- This piece closes the front of a tow tractor's body round the headlamps and holds the foot of a lift-off housing.
- Datum: x from the centreline, y rearward from the foremost face, z from the ground.
- It continues two 5 mm side plates, outer faces x ±381, which end at y 210 and span z 455 to 670.
- Head plates and lamp recesses behind it need the full width from the rear up to y 145. Ahead of that the nose may narrow to 330.
- Headlamps, 136 × 80, face forward at x ±270, z 550, recessed to y 152. The floor of each recess falls forward at 17° from z 494 there.
- Housing: five M6 screws at z 652, one on each side at y 185, one on each slanting face, one in front.
- Sensor guard on the front face: M6 at x ±100, z 450 and 545. Leads pass at x 0: a grommet with a 56 flange at z 535, a 24 way at z 608.
- Load: a person leaning on it with 300 N. A separate bumper takes knocks.
- 100 a year, indoors.

Five flat faces follow the given corners, so the band is one strip of 5 mm S235, laser cut and bent four times. It matches the side plates' thickness and butts against them flush. Separate plates would need four welded corners in plain view.

Each slanting face has a lamp window 212 mm wide. Its lower edge slopes with the floor of the lamp recess, so water runs out forward. At the weakest place, through the housing's screw hole, 89 mm of height is left. Even if one such section took the whole moment, 150 N × 381 mm = 57 N m, it would see about 154 MPa.

The front face reaches down to z 422 to take the guard's lower screws. On the slanting faces the lower edge rises to meet the side plates at z 455.

The housing screws get 8 mm holes for M6, which gives 1 mm each way for a welded body. The grommet opening is 58 mm, so the flange sits inside it. Welded in and painted with the body.

CAD program (FreeCAD, mm):

```python
"""Nose band. x runs from the centreline and z from the ground; y points rearward, and the foremost face lies at y -1250."""

import math
import FreeCAD as App
import Part
from FreeCAD import Vector

UP = Vector(0, 0, 1)
BACK = Vector(0, 1, 0)
AHEAD = Vector(0, -1, 0)
SIDES = (1, -1)
PLATE = 5
THICK = 12
BEND = {2: 3, 3: 3, 4: 5, 5: 5, 8: 10}
CLEAR = {3: 3.4, 4: 4.5, 5: 5.5, 6: 6.6, 8: 9, 10: 11, 12: 13.5}
GROMMET_HOLE = 50
WAY_HOLE = 24
HALF_WIDTH = 381
BAND_TOP, BAND_BOTTOM, BAND_CHIN = 670, 455, 422
BAND_SEAM, CORNER_Y, NOSE_Y, NOSE_HALF = -1040, -1105, -1250, 165
POCKET_Y = -1098
POCKET_Z = 494
POCKET_FALL = 17
BAND_SCREW_Z = 652
BAND_SCREW_Y, BAND_HOLE = (-865, -1065), 8
DEPTH_CAMERA_Z = 608
GUARD_LEAD_Z = 535


def at(x, y, z, way):
    """A place whose z axis points that level way, and whose y axis points up."""
    way = Vector(way).normalize()
    return App.Placement(Vector(x, y, z), App.Rotation(UP.cross(way), UP, way, "ZXY"))


def both(half):
    """Half an outline and its mirror image."""
    return [*half, *((-c[0], *c[1:]) for c in reversed(half))]


def shifted(points, by):
    """A chain of straight lines moved to its left."""
    points = [Vector(x, y, 0) for x, y in points]
    normals = [UP.cross(b - a).normalize() for a, b in zip(points, points[1:])]
    moved = [p + (m + n) * (by / (1 + m.dot(n))) for p, m, n in zip(points, normals[:1] + normals, normals + normals[-1:])]
    return [(p.x, p.y) for p in moved]


def outline(*corners):
    """The face of a polygon; a corner (x, y, r) is rounded."""
    points, bends = [Vector(c[0], c[1], 0) for c in corners], []
    for corner, before, here, after in zip(corners, points[-1:] + points, points, points[1:] + points[:1]):
        r = sum(corner[2:])
        if not r:
            bends.append((here,))
            continue
        u, v = (before - here).normalize(), (after - here).normalize()
        half = u.getAngle(v) / 2
        middle = (u + v).normalize()
        bends.append((here + u * (r / math.tan(half)), here + middle * (r / math.sin(half) - r), here + v * (r / math.tan(half))))
    edges = []
    for a, b in zip(bends, bends[1:] + bends[:1]):
        if len(a) == 3:
            edges.append(Part.Arc(*a).toShape())
        if (a[-1] - b[0]).Length > 1e-6:
            edges.append(Part.makeLine(a[-1], b[0]))
    return Part.Face(Part.Wire(edges))


def folded(points, t):
    """The section of a bent sheet: one face follows the points, and the metal lies to their left."""
    lefts = [(b[0] - a[0]) * (c[1] - b[1]) - (b[1] - a[1]) * (c[0] - b[0]) > 0 for a, b, c in zip(points, points[1:], points[2:])]
    near = [0, *(BEND[t] + t * left for left in lefts), 0]
    far = [0, *(BEND[t] + t * (not left) for left in lefts), 0]
    return outline(*((*p, r) for p, r in zip(points, near)), *reversed([(*p, r) for p, r in zip(shifted(points, t), far)]))


def holes(shape, places, d, depth=THICK + 1):
    drill = Part.makeCylinder(d / 2, 2 * depth, Vector(0, 0, -depth))
    return shape.cut([drill.transformed(place.toMatrix()) for place in places])


def cheek(s):
    """The middle of a slanted face of the nose, at ground level (z 0)."""
    return at(s * (HALF_WIDTH + NOSE_HALF) / 2, (CORNER_Y + NOSE_Y) / 2, 0, Vector(s * (CORNER_Y - NOSE_Y), NOSE_HALF - HALF_WIDTH, 0))


BAND_LINE = both([(-HALF_WIDTH, BAND_SEAM), (-HALF_WIDTH, CORNER_Y), (-NOSE_HALF, NOSE_Y)])
CHEEK_LENGTH = math.dist(BAND_LINE[1], BAND_LINE[2])
WALL_BUSHES = [at(0, NOSE_Y, GUARD_LEAD_Z, BACK)]
BAND_WASHERS = [
    *(at(s * HALF_WIDTH, y, BAND_SCREW_Z, Vector(s, 0, 0)) for y in BAND_SCREW_Y for s in SIDES),
    *(cheek(s) * App.Placement(Vector(0, BAND_SCREW_Z, 0), App.Rotation()) for s in SIDES),
    at(0, NOSE_Y, BAND_SCREW_Z, AHEAD),
]
GUARD_SCREWS = [at(s * 100, NOSE_Y + PLATE, z, BACK) for s in SIDES for z in (450, 545)]


def pocket_floor(y):
    return POCKET_Z - (POCKET_Y - y) * math.tan(math.radians(POCKET_FALL))


reach, clear = CHEEK_LENGTH / 2 - 24, CHEEK_LENGTH / 2 - 12
band = folded(BAND_LINE, PLATE).extrude(Vector(0, 0, BAND_TOP - BAND_CHIN))
band.translate(Vector(0, 0, BAND_CHIN))
for s in SIDES:
    place = cheek(s)
    sill = lambda u: pocket_floor(place.multVec(Vector(s * u, 0, -PLATE)).y)
    window = outline((s * reach, sill(reach), 3), (s * reach, 612, 3), (-s * reach, 598, 3), (-s * reach, sill(-reach), 3))
    chin = outline((-s * clear, BAND_CHIN), (s * clear, BAND_BOTTOM), (s * CHEEK_LENGTH, BAND_BOTTOM), (s * CHEEK_LENGTH, BAND_CHIN))
    for face in (window, chin):
        band = band.cut(face.extrude(Vector(0, 0, -60)).transformed(place.toMatrix()))
band = holes(band, BAND_WASHERS[2:], BAND_HOLE)
band = holes(band, GUARD_SCREWS, CLEAR[6])
band = holes(band, [at(0, NOSE_Y, DEPTH_CAMERA_Z, AHEAD)], WAY_HOLE)
band = holes(band, WALL_BUSHES, GROMMET_HOLE + 8)

result = band
Part.show(result)
```
